Two of these hold a battery down in a small unsprung vehicle. Heights are from the tray on which the battery stands.

- Battery: 300 mm wide, 7 kg, its top at 98. A foam pad lies on top of it, 3 thick when squeezed.
- Fixing: two M5 studs, 336 apart, in line across the battery.
- Along the battery, a cable outlet and a carrying handle take up the middle 40 mm. The studs are 55 from the middle, so keep within 30 of them.
- Lid above: stay below 115.
- An upward jolt of 3 g, shared by both: 103 N on each.
- Removed with a spanner whenever the battery is changed.
- Dry. 240 a year.

A webbing strap would be cheap but stretches and needs retightening; a rigid hat of sheet metal sits at a fixed height and squeezes the foam by the same amount every time. I fold it from 5052-H32.

Thickness follows from the jolt. With 103 N spread over a 302 mm span, the bending moment is 3.9 N m. A strip 40 wide and 3 mm thick sees 63 MPa. At 1.5 mm it would be about 260 MPa, past the alloy's yield.

The legs stand 302 apart inside, so they also keep the battery from sliding sideways, with 1 mm of play each side. The underside of the bridge is at 101 and its top at 104. The feet turn outwards, to 356 overall, with 5.8 mm holes at the studs, where a spanner reaches the nuts from above. The feet are folded first, because the finished legs would get in the brake's way.

The model, in CadQuery:

```python
"""Battery strap."""

import cadquery as cq

SHEET, BEND = 3.04, 3.8
ROUND = SHEET + BEND
BATTERY_H = 95
PAD_T = 3
STRAP_W = 40
STRAP_SPAN = 302
STRAP_L = 356
STRAP_STUD_Y = 168
STRAP_HOLE = 5.8
STRAP_GAP = 3
STRAP_H = PAD_T + BATTERY_H + STRAP_GAP + SHEET


def mirrored(half):
    """A line that is symmetric about x = 0, from its first half."""
    return half + [(-x, y) for x, y in half[::-1]]


profile = mirrored([
    (STRAP_SPAN / 2, STRAP_H - SHEET),
    (STRAP_SPAN / 2, 0),
    (STRAP_L / 2, 0),
    (STRAP_L / 2, SHEET),
    (STRAP_SPAN / 2 + SHEET, SHEET),
    (STRAP_SPAN / 2 + SHEET, STRAP_H),
])

strap = cq.Workplane("YZ").polyline(profile).close().extrude(STRAP_W / 2, both=True)

# inside, then outside of the bends
strap = strap.edges("|X").edges("not(<Z or >Z or <Y or >Y)").fillet(BEND)
strap = strap.edges("|X").edges("<Z or >Z").edges("not(<Y or >Y)").fillet(ROUND)

strap = (
    strap.faces("<Z")
    .workplane(origin=(0, 0, 0))
    .pushPoints([(0, -STRAP_STUD_Y), (0, STRAP_STUD_Y)])
    .hole(STRAP_HOLE)
)

result = strap
```
